Design the core of a 50 mm caster wheel, 21 mm wide over its tyre. It turns on a plain 6 mm zinc-plated steel axle between two fork legs 25 mm apart, and needs about 0.6 mm of end float. A soft tyre, made of a thermoplastic elastomer based on PP, is moulded round it and must not creep round or peel off. The wheel carries up to 400 N through soapy water and grit, and is never greased. On some casters a parking brake squeezes the hub's ends between the legs with 400 N. The yearly need is 250,000.

PP runs dry on plated steel, shrugs off soap and fuses to a PP-based tyre, so the centre is a PP injection moulding.

The hub is 24.4 mm long, which leaves the float and spreads the load: 400 / (6 × 22.8) = 2.9 MPa on the axle. One pin cores the whole bore, from 6.2 to 6.6 mm, so there is no step in the middle and the hub can lie on the axle along its length. The hub is 13 mm across, and braking puts about 5 MPa on its ends. PP will creep a little under that.

A solid disc would cool slowly and sink. Instead there is a 2.5 mm web with six 1.4 mm ribs on each side, under a rim 34.5 mm across.

A ridge round the rim, 41 mm across and 2.5 mm wide, has twelve notches. The tyre flows over and into it, so it is keyed sideways and round as well as fused.

The part in CadQuery (millimetres):

```python
"""Wheel centre."""

from math import radians, tan
import cadquery as cq

DRAFT = 1
SLOT_DRAFT = 3
ROOT_R = 0.8
RIM_D, RIM_W, RECESS_D, HUB_D = 34.5, 20, 27, 13
HUB_BORE, HUB_DRAFT, HUB_LEAD = 6.2, 0.5, 0.8  # one pin cores the bore from end to end, so that it lies on the axle all along
WHEEL_RIBS, WHEEL_RIB_T, WHEEL_RIB_W = 6, 1.4, 14
WEB, KEY_D, KEY_W, KEYS, KEY_GAP = 2.5, 41, 2.5, 12, 5  # web, and the notched ridge that keys the tyre
SHEET = 1.5
FORK_W = 28
END_FLOAT = 0.6  # the hub runs between the legs; outlasts 0.1 on the hub and 0.3 on fork and rivet
HUB_L = FORK_W - 2 * SHEET - END_FLOAT


def lean(height, angle):
    return height * tan(radians(angle))


hub, rim = lean(HUB_L / 2, DRAFT), lean(RIM_W / 2, DRAFT)
section = (
    cq.Sketch()
    .polygon([
        (0, 0), (KEY_D / 2, 0), (KEY_D / 2, KEY_W / 2), (RIM_D / 2 + rim, KEY_W / 2), (RIM_D / 2, RIM_W / 2),
        (RECESS_D / 2, RIM_W / 2), (RECESS_D / 2 - rim, WEB / 2), (HUB_D / 2 + hub, WEB / 2), (HUB_D / 2, HUB_L / 2),
        (0, HUB_L / 2), (0, 0),
    ])
    .vertices(cq.selectors.BoxSelector((0, WEB / 2 - 0.01, -1), (KEY_D, WEB / 2 + 0.01, 1)))
    .fillet(ROOT_R)
)
ribs = (
    cq.Workplane("XY")
    .polarArray((HUB_D + RECESS_D) / 4, 180 / WHEEL_RIBS, 360, WHEEL_RIBS)
    .rect((RECESS_D - HUB_D) / 2 + 2, WHEEL_RIB_T)
    .extrude(WHEEL_RIB_W / 2, taper=DRAFT)
)
slots = (
    cq.Workplane("XY")
    .polarArray(KEY_D / 2, 180 / KEYS, 360, KEYS)
    .circle(KEY_GAP / 2)
    .extrude(KEY_W / 2, taper=-SLOT_DRAFT)
)

# the bore, with a lead at each end
narrow, wide = HUB_BORE / 2, HUB_BORE / 2 + lean(HUB_L, HUB_DRAFT)
lead = lean(HUB_LEAD, HUB_DRAFT)
bore = (
    cq.Workplane("XZ")
    .polyline([
        (0, -HUB_L / 2), (wide + HUB_LEAD, -HUB_L / 2), (wide - lead, -HUB_L / 2 + HUB_LEAD),
        (narrow + lead, HUB_L / 2 - HUB_LEAD), (narrow + HUB_LEAD, HUB_L / 2), (0, HUB_L / 2),
    ])
    .close()
    .revolve(360, (0, 0, 0), (0, 1, 0))
)

result = (
    cq.Workplane("XZ")
    .placeSketch(section)
    .revolve(360, (0, 0, 0), (0, 1, 0))
    .union(ribs)
    .cut(slots)
    .mirror("XY", union=True)
    .cut(bore)
)
```
